A motor shaft turns this part inside a strain wave gear, where it bends a thin ball bearing into an oval. Positions are from the bearing's inner end, positive toward the motor.

- Bearing: 28 mm bore, 6 mm wide, inner ring 1.2 mm thick. It must stay put and take a lift of 0.42 mm at two opposite lobes.
- Gears vary, so assembly must be able to choose the lift within 0.015 mm either way.
- The ball cage, 31.8 to 36.2 mm in diameter, starts at −0.3 mm and must not creep out on that side.
- Shaft: 8 mm, from the motor side to −5 mm, with a 3 mm key, 9.4 mm over bore and keyway. An end screw clamps it.
- All of it turns inside a flexing tube of 40 mm bore.
- A puller must be able to draw it off.
- 2,000 r/min, 0.55 N m rated; 10,000 a year.

The lift must be true to the shaft, so bore and oval are finished in one holding, on a C45 piece turned from bar. The keyway is broached.

The oval has the girth of a 28.015 mm circle, 0.015 mm over the bearing's bore. That press costs the ring 210,000 × 0.015 / 29.2 = 108 MPa. Cams are made in seven lifts, 0.005 mm apart, all of one girth, so the press stays the same whichever is chosen.

A 30 mm shoulder stops the bearing. Behind it a 34 mm guard flange, 0.8 mm thick, stands 0.4 mm from the cage and keeps it in. Turning it on the cam saves a loose disc and its screws. The 15 mm hub runs on to −5.5 mm, just past the shaft's end, so the end screw can clamp it.

Two 3 mm puller holes lie on the oval's long axis, with 1.4 mm of steel outside them; on the short axis it would be 0.6 mm. The hub's face also has two M2.5 threads.

The part in FreeCAD (millimetres):

```python
"""Cam. The wave generator's oval cam, in one piece with its hub and the flange that keeps the ball cage in.

The bearing's inner end is at z = 20, and +z points toward the motor.
"""

import FreeCAD as App
import Part
from FreeCAD import Vector
from math import cos, radians, sin, tan

EDGE = 0.3
HOLE_EDGE = 0.15
THREAD_EDGE = 0.1
LIFT = 0.42  # at each lobe: the teeth go 0.4 deep there
HUB_D = 15
HUB_FROM = 14.5
SHAFT_D = 8
KEY_W = 3
KEY_OVER = 9.4
GUARD_D = 34
GUARD_FROM = 18.5
GUARD_T = 0.8
SHOULDER_D = 30
CAM_PRESS = 0.015  # on the bearing's measured bore, in every grade
CAM_HOLE_ANGLES = (90, 270)
LOBE_ANGLE = CAM_HOLE_ANGLES[0]  # the oval's long axis, where there is most steel outside the puller holes
HUB_PCD = 11.5
PULLER_PCD = 23
PULLER_HOLE_D = 3
WAVE_BORE = 28
WAVE_FROM = 20
WAVE_W = 6
WAVE_END = WAVE_FROM + WAVE_W
PITCH = {2.5: 0.45, 3: 0.5}
HUB_THREAD = (2.5, 6, WAVE_END - HUB_FROM)  # size, thread depth, drilled depth
DRILL_POINT = 140


def polar(r, angle):
    return r * cos(radians(angle)), r * sin(radians(angle))


def on_circle(d, angles, z, facing=1):
    """Places on a bolt circle, on a face at z that looks toward +z (1) or -z (-1)."""
    turn = App.Rotation(Vector(1, 0, 0), 0 if facing > 0 else 180)
    return [App.Placement(Vector(*polar(d / 2, a), z), turn) for a in angles]


def turned(section):
    """The solid that a closed section of (r, z) points sweeps around the z axis."""
    points = [Vector(r, 0, z) for r, z in section]
    face = Part.Face(Part.makePolygon(points + points[:1]))
    return face.revolve(Vector(0, 0, 0), Vector(0, 0, 1), 360)


def tap_drill(d):
    return round(d - PITCH[d], 2)


def drilled_hole(d, depth, core_d, core_depth, edge, point_angle):
    """The room of a blind hole under z = 0: a countersink, d to depth, the drill's core beyond, and its point."""
    point = core_d / 2 / tan(radians(point_angle / 2))
    section = [(0, 0), (0, -core_depth - point), (core_d / 2, -core_depth), (core_d / 2, -depth), (d / 2, -depth), (d / 2, -edge), (d / 2 + edge, 0)]
    return turned(section)


def tapped_hole(d, thread, drilled):
    return drilled_hole(d, thread, tap_drill(d), drilled, THREAD_EDGE, DRILL_POINT)


def oval(d, lift=LIFT):
    """Half axes of a ring of diameter d that sits on the cam; it keeps its girth."""
    mean = d / 2 - lift**2 / (2 * d)
    return mean + lift, mean - lift


bore, hub, guard, shoulder = SHAFT_D / 2, HUB_D / 2, GUARD_D / 2, SHOULDER_D / 2
cam = turned([
    (bore + EDGE, HUB_FROM), (hub - EDGE, HUB_FROM), (hub, HUB_FROM + EDGE), (hub, GUARD_FROM),
    (guard - HOLE_EDGE, GUARD_FROM), (guard, GUARD_FROM + HOLE_EDGE), (guard, GUARD_FROM + GUARD_T), (shoulder, GUARD_FROM + GUARD_T),
    (shoulder, WAVE_FROM), (hub, WAVE_FROM), (hub, WAVE_END), (bore + EDGE, WAVE_END),
    (bore, WAVE_END - EDGE), (bore, HUB_FROM + EDGE),
])

# the oval
long_half, short_half = oval(WAVE_BORE + CAM_PRESS)
center = Vector(0, 0, WAVE_FROM)
ellipse = Part.Ellipse(
    center + Vector(*polar(long_half, LOBE_ANGLE), 0),
    center + Vector(*polar(short_half, LOBE_ANGLE + 90), 0),
    center,
)
ring = Part.Face(Part.Wire(ellipse.toShape())).extrude(Vector(0, 0, WAVE_W))
ring = ring.cut(Part.makeCylinder(hub, WAVE_W, center))
cam = cam.fuse(ring).removeSplitter()
rim = [e for e in cam.Edges if isinstance(e.Curve, Part.Ellipse) and abs(e.CenterOfMass.z - WAVE_END) < 0.01]
cam = cam.makeChamfer(EDGE, rim)

cuts = [Part.makeBox(KEY_OVER - bore, KEY_W, WAVE_END - HUB_FROM, Vector(0, -KEY_W / 2, HUB_FROM))]
for place in on_circle(HUB_PCD, CAM_HOLE_ANGLES, HUB_FROM, -1):
    cuts.append(tapped_hole(*HUB_THREAD).transformed(place.toMatrix()))
puller_depth = WAVE_END - GUARD_FROM + 1
puller_hole = turned([
    (0, 0), (0, -puller_depth), (PULLER_HOLE_D / 2, -puller_depth),
    (PULLER_HOLE_D / 2, -HOLE_EDGE), (PULLER_HOLE_D / 2 + HOLE_EDGE, 0),
])
for place in on_circle(PULLER_PCD, CAM_HOLE_ANGLES, GUARD_FROM, -1):
    cuts.append(puller_hole.transformed(place.toMatrix()))
for room in cuts:
    cam = cam.cut(room)

result = cam
Part.show(result)
```
